Feed tray for a mincer: it holds at least 2 litres of meat strips, which the user pushes by hand to a round outlet. Datum is the outlet's vertical axis and the underside of the floor there.

A stainless 304 tube, 50 mm outside, joins the tray at the outlet. A 304 reinforcing disc, 96 mm across, lies flat under the floor round it. The pusher's 54 mm collar lands on the floor over the outlet.

The machine's housing begins 84 mm behind the axis, is 260 mm wide, and its top lies 23 mm below the datum. The tray may hang over it, but not past its sides, and may reach 84 mm forward. Someone will lean on the far rim with 50 N. It is lifted off and washed every day. 3,000 a year.

Without seams there is nothing for meat to lodge in, so the tray is deep drawn from 1 mm 304 sheet, trimmed, pierced and polished. At 3,000 a year the press tool pays.

Inside the rim it is 300 mm long and widens from about 179 near the front to 201 near the back; at 49 deep it holds about 2.4 litres. A flat rim, standing out 10 mm, stiffens the edge and brings the width to 221, inside the housing's. Most of the length lies behind the outlet, over the machine.

The corners have a 47 mm radius and the foot 16, so the sheet draws without tearing and wipes clean. The floor is flat round the outlet, where the disc and the pusher's collar need it, then rises 3 degrees toward the back, so that juice runs to the outlet. The 50 mm hole is pierced after drawing, which keeps it round.

The part in FreeCAD (millimetres):

```python
"""Tray."""

from math import cos, radians, sin, tan
import FreeCAD as App
import Part
from FreeCAD import Vector

TRAY_FRONT, TRAY_REAR, TRAY_FRONT_W, TRAY_REAR_W, TRAY_DEPTH = -68, 232, 174, 206, 49
TRAY_CORNER, TRAY_FOOT, TRAY_LIP, TRAY_RIM, TRAY_DRAFT = 47, 16, 4.5, 10, 2
FALL_START, FALL_ANGLE = 62, 3  # the floor falls toward the outlet
SHEET = 1
SPOUT_D = 50


def tray_plan(grow, z):
    outline = Part.makePolygon([
        Vector(TRAY_FRONT, -TRAY_FRONT_W / 2, z),
        Vector(TRAY_REAR, -TRAY_REAR_W / 2, z),
        Vector(TRAY_REAR, TRAY_REAR_W / 2, z),
        Vector(TRAY_FRONT, TRAY_FRONT_W / 2, z),
        Vector(TRAY_FRONT, -TRAY_FRONT_W / 2, z),
    ])
    return outline.makeOffset2D(-TRAY_CORNER).makeOffset2D(TRAY_CORNER + grow)  # rounds the corners


def tray_form(inset, rim=TRAY_RIM):
    """The room above the tray's underside (inset 0) or above its upper side (inset SHEET)."""
    top, far = TRAY_DEPTH - SHEET + inset, TRAY_REAR + TRAY_RIM
    fall = radians(FALL_ANGLE)
    radius = 500 - inset
    bend = radius * tan(fall / 2)  # from the start of the fall to either end of its arc

    def point(x, z):
        return Vector(x, -TRAY_REAR_W, z)

    arc_start = point(FALL_START - bend, inset)
    arc_middle = point(
        FALL_START - bend + radius * sin(fall / 2),
        inset + radius * (1 - cos(fall / 2)),
    )
    arc_end = point(FALL_START + bend * cos(fall), inset + bend * sin(fall))
    profile = Part.Wire([
        Part.makePolygon([
            arc_end,
            point(far, inset + (far - FALL_START) * tan(fall)),
            point(far, -9),
            point(-far, -9),
            point(-far, inset),
            arc_start,
        ]),
        Part.Arc(arc_start, arc_middle, arc_end).toShape(),
    ])
    under_floor = Part.Face(profile).extrude(Vector(0, 2 * TRAY_REAR_W, 0))

    height = TRAY_DEPTH + 1
    bottom_plan = tray_plan(-inset - height * tan(radians(TRAY_DRAFT)), top - height)
    form = Part.makeLoft([bottom_plan, tray_plan(-inset, top)], True, True).cut(under_floor)
    foot = [
        e for e in form.Edges
        if e.BoundBox.ZMax < TRAY_DEPTH / 2
        and (abs(e.CenterOfMass.y) > 1 or not 0 < e.CenterOfMass.x < 2 * FALL_START)
    ]
    form = form.makeFillet(TRAY_FOOT - inset, foot)
    form = form.fuse(Part.Face(tray_plan(rim, top)).extrude(Vector(0, 0, SHEET)))

    rim_underside = next(f for f in form.Faces if len(f.Wires) == 2)
    lip = min(rim_underside.Wires, key=lambda w: w.Length)
    return form.makeFillet(TRAY_LIP + inset, lip.Edges)


spout = Part.makeCylinder(SPOUT_D / 2, 2 * TRAY_DEPTH, Vector(0, 0, -TRAY_DEPTH))

result = tray_form(0).cut(tray_form(SHEET)).cut(spout)
Part.show(result)
```
